A belt is tightened by lifting a roller, and this part passes the lift from one M5 jack screw, standing under the belt's middle, to both ends of the roller's axle. The roller is 28 mm wide and 35 mm across its flanges, centred on the belt. In front the axle ends in a round foot, 18 mm in diameter, from 14.5 to 17 mm ahead of the belt's middle, against a plate. At the rear it is 10 mm in diameter and ends 18 mm behind, in a vertical groove 20.5 mm wide that reaches from 15 to 18.5 mm behind. The axle goes in from the front and must rise level. The load is 224 N when setting and up to 330 N in work. We need 150 a year for indoor machines.

Lifting only one end would tilt the axle, so the part is a U that passes under the roller. I laser cut it from 2 mm S235 sheet, 20 mm wide, and bend it twice. The width slides in the 20.5 mm groove, which keeps the yoke square.

The base lies 20 mm below the axle's centre and clears the flanges by 2.5 mm. As a beam of 32 mm between the legs it sees 134 MPa at 224 N and 198 MPa at 330 N, below the 235 MPa yield.

The rear leg has a 10.3 mm hole for the axle. An 18 mm hole for the foot would leave only 1 mm at each side, so the front leg is shorter and ends in an open cradle of 9 mm radius.

Bending scatter would tilt the axle, so cradle and hole are cut after bending, both measured from the underside. The hole sits 0.15 mm higher to allow for its play, and both ends then rest level.

CAD program (OpenSCAD, mm):

```openscad
// Tension yoke. The origin lies on its underside, 0.3 behind the belt's middle; y points to the rear and z up.

$fn = 96;

JOURNAL_D = 10;
AXLE_FOOT = [18, 2.5];
YOKE_W = 20;
YOKE_L = 34;
YOKE_T = 2;
YOKE_HOLE = 10.3;
// heights above its underside
YOKE_AXLE = 22;
YOKE_FRONT_H = 16;
YOKE_REAR_H = 30;
eps = 0.01;

outer = YOKE_L / 2;
inner = YOKE_L / 2 - YOKE_T;
bend = outer - 2 * YOKE_T;  // centre of both radii of a bend, from the middle

function arc(y, r, from, to, n = $fn / 4) =
    [for (i = [0:n]) let (a = from + (to - from) * i / n)
        [y + r * cos(a), 2 * YOKE_T + r * sin(a)]];

module section() {
    polygon(concat(
        [[-outer, YOKE_FRONT_H]],
        arc(-bend, 2 * YOKE_T, 180, 270),
        arc(bend, 2 * YOKE_T, 270, 360),
        [[outer, YOKE_REAR_H], [inner, YOKE_REAR_H]],
        arc(bend, YOKE_T, 360, 270),
        arc(-bend, YOKE_T, 270, 180),
        [[-inner, YOKE_FRONT_H]]
    ));
}

// Opens the wall whose middle lies at y
module bore(y, z, d) {
    translate([0, y, z])
        rotate([90, 0, 0])
            cylinder(d = d, h = YOKE_T + 2 * eps, center = true);
}

difference() {
    rotate([90, 0, 90])
        linear_extrude(height = YOKE_W, center = true)
            section();
    bore(-(outer + inner) / 2, YOKE_AXLE, AXLE_FOOT[0]);
    bore((outer + inner) / 2, YOKE_AXLE + (YOKE_HOLE - JOURNAL_D) / 2, YOKE_HOLE);
}
```
